After winding, each stator slot must be closed toward the rotor, and its two coils, which belong to different phases, kept apart. Twelve per motor makes 36,000 a year.

Radii are from the motor's axis. The slot has a lining 67 long, with lips whose inner face is at radius 28.75. There the lining is 7.4 wide inside, and between the lips a 2.8 mouth is open to bare iron. The coils start at radius 29.6 and leave a gap of 2.4 between them, all the way to the lining's floor at 40.35. The part slides in from one end and is varnished in place. Wire must stay 2.8 mm from iron along any surface. Expect 133 °C.

Closing the mouth and parting the coils are done by one T-shaped piece. It is moulded in PPS with 40 % glass, which stands the heat and stays stiff in a thin, long shape.

The head is 7 wide and 0.8 thick, so it fits between lips and coils with 0.05 left. It laps each lip by 2.1. From the wire round the head's edge, under it and over the lip is 0.8 + 2.1 + 0.25 = 3.15 mm to iron. It is 67 long, like the lining, so the lips are covered to their ends.

The stem is 1.2 thick at its root and leaves 0.6 to each coil, which lets it slide past uneven turns. It reaches radius 40.25, just short of the floor. It tapers by 0.6° to leave the mould, and its root is rounded 0.4. Rounded ends help the head into the slot.

The model, in build123d:

```python
"""Slot wedge. A moulded T: its head lies on both lips of the liner, and its stem stands between the slot's two phases.
z = 0 is the head's face on the lips, at radius 28.75; z points away from the motor's axis, and x runs along the slot."""

from build123d import *

STACK_L = 60
LINER_OVER = 3.5
LINER_L = STACK_L + 2 * LINER_OVER
WEDGE_T, WEDGE_W, WEDGE_STEM, WEDGE_H = 0.8, 7, 1.2, 11.5  # it laps the liner's lips: 3.2 from wire to iron

with BuildPart() as p:
    with BuildSketch():
        RectangleRounded(LINER_L, WEDGE_W, 1.5)
    extrude(amount=WEDGE_T)
    with BuildSketch(Plane.XY.offset(WEDGE_T)):
        RectangleRounded(LINER_L - 2, WEDGE_STEM, 0.4)
    extrude(amount=WEDGE_H - WEDGE_T, taper=0.6)
    fillet([e for e in p.edges().group_by(Axis.Z)[2] if abs(e.center().Y) < WEDGE_STEM and abs(e.center().X) < LINER_L / 2 - 0.5], 0.4)

result = p.part
```
